The side of a robot's hand is open so that motors and plugs can be fitted; one cover must shut it against rain, 50 a year. Measure from the wrist axis, y toward the fingers and z up. The hand's side is flat. It starts as a 33 mm radius about the axis. Its lower edge runs straight to z −26 at y 126, then level to the front end, y 174. Its top edge climbs over a hump of 20 mm radius about y 42, z 25, and runs level at z 45 from there to the front end. The openings are a 42 mm bore at the axis and a motor bay from y 29 to 118, z −23 to 43.5. A slot for the roll motor's shaft, z 22.7 to 31.7, leads on from the bay to y 126. M3 threads, 8 mm deep, stand at (3, −27), (−2, 27) and (122, 7). A foam seal under the cover is 0.7 mm thick when closed.

One flat plate can close both openings if it follows the hand's whole side. I laser-cut it from 6061-T6 and anodise it.

The main outline is a straight taper from the wrist's 33 mm radius to the front end. On its own it would leave a strip along the bay's upper edge open, because the bay reaches z 43.5 while the taper is only some 36 mm high at the bay's rear and 41 at its front. A wing therefore follows the hump and covers that strip. Below, the taper runs straight on to y 174, so the plate stands out past the hand's lower edge by up to 1.9 mm, at y 126; it still covers the whole face there.

The plate is 3 mm thick, as three screws must press the foam over a length of more than 200 mm. The wing is milled back by 1 mm, to 2 mm.

The holes are 3.4 mm for button-head M3 × 10 screws, which reach 6.3 mm into the threads. The heads stay on top, so no countersinking is needed.

The part in FreeCAD (millimetres):

```python
"""Hand cover. It shuts the whole motor bay; the wing over the body's hump stands back from its tapered face.

Drawn flat from the wrist axis: x is the hand's y, y is the hand's z, and z points out of the hand, from 0 on the seal."""

import math
import FreeCAD as App
import Part
from FreeCAD import Vector

CLEAR = {2: 2.4, 2.5: 2.9, 3: 3.4, 4: 4.5, 5: 5.5, 6: 6.6, 8: 9}
HAND_R = 33
HAND_LOW = -26
HAND_HIGH = 45
HAND_COVER_T = 3
HEAD_Y = 126
HEAD_L = 48
HAND_HUMP, HAND_COVER_STEP, HAND_COVER_SCREWS = (42, HAND_HIGH - 20, 20), 1, [(3, -27), (-2, 27), (122, 7)]


def string_round(*circles):
    """The face inside a string laid anticlockwise round circles (u, v, r)."""
    runs = []
    for (au, av, r), (bu, bv, s) in zip(circles, circles[1:] + circles[:1]):
        a, b = Vector(au, av, 0), Vector(bu, bv, 0)
        way = b - a
        turn = App.Rotation(Vector(0, 0, 1), -math.degrees(math.acos((r - s) / way.Length)))
        normal = turn.multVec(way).normalize()
        runs.append((a + normal * r, b + normal * s))
    edges = []
    for (start, end), following, (u, v, r) in zip(runs, runs[1:] + runs[:1], circles[1:] + circles[:1]):
        edges.append(Part.LineSegment(start, end).toShape())
        chord = following[0] - end
        middle = Vector(u, v, 0) + Vector(chord.y, -chord.x, 0).normalize() * r
        edges.append(Part.Arc(end, middle, following[0]).toShape())
    return Part.Face(Part.Wire(edges))


def hand_side(*hump):
    return string_round((0, 0, HAND_R), (HEAD_Y + HEAD_L - 2, HAND_LOW + 2, 2), (HEAD_Y + HEAD_L - 2, HAND_HIGH - 2, 2), *hump)


low = HAND_COVER_T - HAND_COVER_STEP
cover = hand_side(HAND_HUMP).extrude(Vector(0, 0, low))
upper = hand_side().extrude(Vector(0, 0, HAND_COVER_STEP)).translated(Vector(0, 0, low))
cover = cover.fuse(upper).removeSplitter()
for x, y in HAND_COVER_SCREWS:
    cover = cover.cut(Part.makeCylinder(CLEAR[3] / 2, HAND_COVER_T, Vector(x, y, 0)))

result = cover
Part.show(result)
```
